Inside a small 48:1 gearbox, one gear takes the drive from the crown gear's pinion and passes it on, 2:1 slower each time. It turns freely on the output axle, at 1,200 rpm against the axle's 200. Heights in mm are from the gearbox's middle plane.

The axle is a 2 mm square steel bar with rounded corners, 2.5 across them. Both neighbours turn on a pin 12 mm away, have module 0.5 and 20° teeth, and are nylon:
- driver: 16 teeth, shift +0.25, height −2.8 to 1.3;
- driven wheel: 32 teeth, shift −0.25, height 3.1 to 4.8.

Faces on the axle limit it at −1.3 and 5.2. The crown gear's own teeth pass below, up to −1.75. At stall it carries 16 N mm. It runs in grease, and we make 20,000 a year.

Two meshes at one centre distance call for a compound gear: a 32-tooth wheel under a 16-tooth pinion, since 0.5 × (16 + 32) / 2 = 12 mm for both. It is moulded in acetal, which runs well on the nylon neighbours.

Opposite profile shifts, −0.25 on the wheel and +0.25 on the pinion, match the mating gears and keep the distance. The wheel is 2 mm thick, from −0.9 to 1.1, and still clears the crown's teeth by 0.65 mm at the bottom of its end play. The pinion runs on up to 5.0 and covers the whole driven wheel. At stall the pinion's teeth carry 16 / 4 = 4 N, and the wheel's half of that.

The bore is 2.65 mm, for 0.15 mm of play over the axle's corners. A low 5.2 mm hub takes the thrust below. Total end play is 0.4 mm.

The gate lies on the wheel's underside, off the thrust face, in a pocket 0.6 mm deep. Its stub then cannot reach the crown gear.

The part in FreeCAD (millimetres):

```python
"""Second gear."""

import math
import FreeCAD as App
import Part
from FreeCAD import Vector

RUN = 0.15
LEAD_IN = 0.3
MODULE, PRESSURE_ANGLE, BACKLASH = 0.5, 20, 0.1
PINION = (16, 0.25, 4.7, 3.4)
WHEEL = (32, -0.25, 8.5, 7.2)
SECOND_Z = (-1.1, -0.9, 1.1, 5)
SECOND_HUB_D = 5.2
AXLE_D = 2.5
GATE_R = 3.8
GATE_POCKET_D, GATE_POCKET_H = 1.8, 0.6  # sinks the gate's vestige where another gear runs close by


def polar(r, angle):
    a = math.radians(angle)
    return Vector(r * math.cos(a), r * math.sin(a), 0)


def rod(d, start, end):
    return Part.makeCylinder(d / 2, end - start, Vector(0, 0, start))


def bore(d, mouth, end):
    """A straight bore about z with a lead-in at its mouth."""
    lead_in = Part.makeCone(d / 2 + LEAD_IN, d / 2, LEAD_IN, Vector(0, 0, mouth))
    return lead_in.fuse(rod(d, mouth + LEAD_IN, end))


def gear_outline(gear, first=0.0):
    """Involute teeth; the first one stands that many pitches from +x. The backlash comes off the wheels."""
    teeth, shift, tip, root = gear
    angle, pitch_r = math.radians(PRESSURE_ANGLE), MODULE * teeth / 2
    base = pitch_r * math.cos(angle)
    thickness = MODULE * (math.pi / 2 + 2 * shift * math.tan(angle)) - (BACKLASH if shift < 0 else 0)
    involute = lambda a: math.tan(a) - a
    half = lambda r: math.degrees(thickness / (2 * pitch_r) + involute(angle) - involute(math.acos(min(base / r, 1))))
    start = base if base > root + 0.1 else root
    flank = (start, (start + tip) / 2, tip)
    edges = []
    for k in range(teeth):
        middle, step = (k + first) * 360 / teeth, 360 / teeth
        rise, fall = ([polar(r, middle + side * half(r)) for r in flank[::-side]] for side in (-1, 1))
        foot, heel, next_foot = (polar(root, middle + a) for a in (-half(start), half(start), step - half(start)))
        if start > root:
            edges.append(Part.LineSegment(foot, rise[0]).toShape())
        edges += [Part.Arc(*rise).toShape(), Part.LineSegment(rise[-1], fall[0]).toShape(), Part.Arc(*fall).toShape()]
        if start > root:
            edges.append(Part.LineSegment(fall[-1], heel).toShape())
        edges.append(Part.LineSegment(heel, next_foot).toShape())
    return Part.Face(Part.Wire(edges))


def toothed(gear, start, end, first=0.0):
    return gear_outline(gear, first).translated(Vector(0, 0, start)).extrude(Vector(0, 0, end - start))


def compound_gear(levels, pinion, hub_d, runs_on):
    hub, wheel, face, top = levels
    gear = rod(hub_d, hub, wheel)
    gear = gear.fuse(toothed(WHEEL, wheel, face))
    gear = gear.fuse(toothed(pinion, face, top, 0.5))
    return gear.cut(bore(runs_on + RUN, hub, top)).removeSplitter()


def gate_pocket(r, face):
    """In a gear's underside, r from its axis."""
    mouth = GATE_POCKET_D / 2
    return Part.makeCone(mouth, mouth - 0.1, GATE_POCKET_H, Vector(r, 0, face))


gear = compound_gear(SECOND_Z, PINION, SECOND_HUB_D, AXLE_D)
gear = gear.cut(gate_pocket(GATE_R, SECOND_Z[1]))

result = gear.removeSplitter()
Part.show(result)
```
